At each end of a servo motor's magnet rotor a plate must close the magnets in, centre a thin sleeve and give metal that can be drilled away for balance, at up to 6,000 rpm and without short-circuiting the magnets' flux. Taking the end of the 43 mm core as datum, the plate sits on a 22.05 h6 shaft seat, and the sleeve, 46.4 mm inside, is pushed over plate and magnets afterwards. At the front the shaft's 25 mm collar, which stops the plate, begins 1.5 mm from the core, and a bearing 3 mm from it, so 1.5 mm are free; two plates go into each of 50,000 motors a year.

A steel plate would bridge the magnets' ends, so I choose brass, which is not magnetic and is heavy enough to balance with. A flat-bottomed hole of 4 mm, 1 mm deep, takes away 12.6 x 0.0085 = 0.11 g; at 18 mm radius that is 1.9 g mm. It is cut with an end mill, because a common drill's point is 1.2 mm long and would go through the plate into the core.

The plate is a flat ring, 1.5 mm thick, so a compound die blanks it from C260 strip. The bore is then reamed to 22 mm, because a punched edge is too rough for a press fit, and the shaft is up to 0.05 mm larger.

Outside it measures 46.3 mm, which leaves 0.05 mm a side for the sleeve. Blanking rounds one edge by about 0.3 mm. That edge faces away from the core. On the plate that the sleeve meets first it leads the sleeve on, so no chamfer has to be cut.

CAD program (CadQuery, mm):

```python
"""Balance plate. The edge that the die rolls faces outward, and leads the sleeve on."""

import cadquery as cq

STATOR_ID = 48
AIR_GAP = 0.5
SLEEVE_T = 0.3
ROTOR_D = STATOR_ID - 2 * AIR_GAP
CORE_SEAT_D = 22
BALANCE_T, BALANCE_PLAY, DIE_ROLL = 1.5, 0.1, 0.3


def make_tube(outside, inside, length):
    return cq.Workplane("XY").circle(outside / 2).circle(inside / 2).extrude(length)


plate = (
    make_tube(ROTOR_D - 2 * SLEEVE_T - BALANCE_PLAY, CORE_SEAT_D, BALANCE_T)
    .faces(">Z")
    .edges(cq.selectors.RadiusNthSelector(-1))
    .fillet(DIE_ROLL)
)

result = plate
```
